Eight flash chips on one face of a drive's circuit board must pass their heat, 0.44 W each, to a flat metal face 1.1 mm away. Each chip is 12 x 18 mm; measured from the group's centre they sit at x ±7 and ±21 and y ±10 mm, and the metal is flat over 56 x 40 mm about the same centre. The part may press on the chips with 100 N in total, must take up small height errors at up to about 80 °C, and has to stay on the metal when that is turned over for assembly; each drive uses two, so 1,000,000 are needed a year.

One sheet for all eight chips means one piece to place instead of eight. At 54 x 38 mm it covers the group exactly, edge to edge, and stays within the flat metal.

The material is a ceramic-filled silicone gap filler of 3 W/mK, with adhesive on one face to hold it to the metal. Stock 1.5 mm sheet squeezed into the 1.1 mm gap gives up 0.4 mm, or 27%, which leaves some squeeze in hand for height errors. The grade is very soft: at 0.04 MPa over 8 × 216 mm² it presses with about 70 N, under the 100 N allowed.

Each chip loses little temperature across it: 0.44 W × 1.1 mm / (3 W/mK × 216 mm²) = 0.75 K. The outline is die cut, with 1 mm corner radii that suit a bent steel rule.

The part in OpenSCAD (millimetres):

```openscad
// Flash pad.

$fn = 96;

pad_t = 1.5;
pad_r = 1;
flash_pad = [54, 38, pad_t];

module sheet(length, width, thick, radius = pad_r) {
    linear_extrude(height = thick)
        offset(r = radius)
            square([length - 2 * radius, width - 2 * radius], center = true);
}

sheet(flash_pad[0], flash_pad[1], flash_pad[2]);
```
